A frameless motor in a robot's wheel drive needs a body that holds its stator true to the rotor. Distances are in mm back from the front face, which meets the axle bracket.

- Bracket: bore 108, 2 deep. Four M5 screws on a 96 circle come through it.
- Stator: 85 diameter, 23 long, its back at 30. Windings reach 7 further back at 80.6 diameter. The air gap to the rotor is 0.6.
- Rear rotor bearing: 6001 (28 × 8), from 39 to 47.
- Brake: on the rear face, at 49, by three M3 on a 62 circle.
- Rear cover: bore 86, seated at 43, outer diameter 108, four M4 on a 99 circle; sealed by an O-ring of 1.5 cord.
- Three phase leads and one Hall lead, 3 thick, pass to the rear 38 off the axis, on opposite sides.
- Outdoors, splashed; motor heat must get out.
- 100 a year.

The 0.6 mm air gap rules this part. Stator seat, bearing seat and front spigot are turned in one chucking, so they share one axis. The material is 6061, which carries heat from the stator to the outside; it is anodised black against splash.

The stator seat is 85.05 mm, a gluing fit, and ends in a shoulder 30 mm back. Behind it the bore drops to 82.6 mm, leaving 1 mm round the windings. The wall is 11.4 mm thick because the M5 threads sit in it, with about 3 mm of metal on either side.

A 10 mm end wall holds the 6001 bearing against a 2 mm lip and takes the brake's M3 threads. Four 3.8 mm holes let the leads through.

At the rear a neck of 85.94 mm centres the cover. Its groove, 83.7 mm at the bottom, squeezes the O-ring by about a quarter. The front spigot is 0.06 mm under the bracket's bore, so it assembles by hand. That joint has no O-ring, so the front face gets flange sealant against splash.

The part in CadQuery (millimetres):

```python
"""Motor housing. Its front face lies at z = 164 and its rear face at z = 115: a place d back from the front is at z = 164 - d."""

import cadquery as cq

BRACKET_IN = 162
PILOT = 2
DRIVE_D, FIT, TIGHT = 108, 0.06, 0.01  # FIT comes off each spigot, TIGHT off each bearing seat (M7)
TIE_PCD = 96
COVER_PCD = 99
BRAKE_PCD = 62
LEAD_R = 38
HOUSING_BACK = 115
END_WALL = 10
COVER_SEAT = 121
COVER_BORE = 86
TIE_THREAD = 13
COVER_THREAD = 10
LEAD_HOLE = 3.8
STATOR_D = 85
STATOR_Z = 134
REAR_BEARING_Z = 117

SPIGOT = DRIVE_D - FIT
MOTOR_FACE = BRACKET_IN + PILOT
PHASE_LEADS, HALL_LEAD = [(x, LEAD_R - 0.3) for x in (-5, 0, 5)], (0, -LEAD_R)
HOUSING_OUT = [(COVER_BORE - FIT - 1, HOUSING_BACK), (COVER_BORE - FIT, HOUSING_BACK + 0.5), (COVER_BORE - FIT, COVER_SEAT), (SPIGOT - 1, COVER_SEAT), (SPIGOT, COVER_SEAT + 0.5), (SPIGOT, MOTOR_FACE - 0.5), (SPIGOT - 1, MOTOR_FACE)]
HOUSING_BORE = [(23, HOUSING_BACK), (23, REAR_BEARING_Z), (28 - TIGHT, REAR_BEARING_Z), (28 - TIGHT, 124.5), (29, 125), (82.6, 125), (82.6, STATOR_Z), (STATOR_D + 0.05, STATOR_Z), (STATOR_D + 0.05, MOTOR_FACE - 0.5), (STATOR_D + 1, MOTOR_FACE)]
O_GROOVE = (83.7, 117, 119)  # bottom diameter, from, to: a cord of 1.5 squeezed by a quarter


def level(z):
    return cq.Workplane("XY", origin=(0, 0, z))


housing = (
    cq.Workplane("XZ")
    .polyline([(d / 2, z) for d, z in HOUSING_OUT + HOUSING_BORE[::-1]])
    .close()
    .revolve(360, (0, 0), (0, 1))
)

bottom, z0, z1 = O_GROOVE
housing = housing.cut(level(z0).circle(90 / 2).circle(bottom / 2).extrude(z1 - z0))

ties = level(MOTOR_FACE).polarArray(TIE_PCD / 2, 45, 360, 4).circle(5 / 2).extrude(-TIE_THREAD)
cover_bolts = level(COVER_SEAT).polarArray(COVER_PCD / 2, 0, 360, 4).circle(4 / 2).extrude(COVER_THREAD)
brake_bolts = level(HOUSING_BACK).polarArray(BRAKE_PCD / 2, 0, 360, 3).circle(3 / 2).extrude(END_WALL)
leads = level(HOUSING_BACK).pushPoints([*PHASE_LEADS, HALL_LEAD]).circle(LEAD_HOLE / 2).extrude(END_WALL)

result = housing.cut(ties).cut(cover_bolts).cut(brake_bolts).cut(leads)
```
